Water jets at 80 bar and daily cleaning foam must stay out of the terminal box on a food conveyor's drum motor, so the joint under its lid needs a seal, 1,500 a year, that survives repeated opening. Seen from the box's axis, the rim runs from a 78 mm bore to a 96 mm outside, cut by two flats 45.5 mm from the axis that face 20 degrees either side of a centre line; four M4 screws stand on a 44 mm radius at 45, 135, 225 and 315 degrees from that line. The lid is flat over the rim and down to 69 mm in diameter, has the same outline, and is to end 0.8 mm above the rim when its screws are tight.

The seal is a flat ring, die-cut from 1 mm silicone sheet. Closed to 0.8 mm it is squeezed by 20%. Silicone springs back when the lid is opened, so the gasket can be used again.

Its outside follows the rim, flats included, so that no groove is left round the joint to hold dirt. The bore is 76 mm, 1 mm inside the rim's edge all round, so a gasket laid slightly off centre still covers the whole land. At the flats the ring is still 7.5 mm wide.

The four 4.3 mm holes let the screws hold the gasket in place while the lid goes on. Water that creeps down a screw still meets about 2.5 mm of squeezed land between the hole and the cavity.

One weak spot remains. The screws are 62 mm apart and nothing but the gasket stops the lid, so the squeeze depends on tightening them evenly.

The part in OpenSCAD (millimetres):

```openscad
// Lid gasket.

$fn = 192;

GASKET_T = 1;
BOX_D = 96;
BOX_BORE = 78;
PORT_FLAT = 45.5;
PORT_ANGLES = [20, -20];
LID_SCREW_R = 44;
LID_HOLE = 4.3;

GASKET_BORE = BOX_BORE - 2;

module box_outline() {
    difference() {
        circle(d = BOX_D);
        for (a = PORT_ANGLES)
            rotate(a)
                translate([PORT_FLAT, -BOX_D / 2])
                    square(BOX_D);
    }
}

module lid_places() {
    for (a = [45 : 90 : 315])
        rotate(a)
            translate([LID_SCREW_R, 0])
                children();
}

module gasket() {
    linear_extrude(height = GASKET_T)
        difference() {
            box_outline();
            circle(d = GASKET_BORE);
            lid_places()
                circle(d = LID_HOLE);
        }
}

gasket();
```
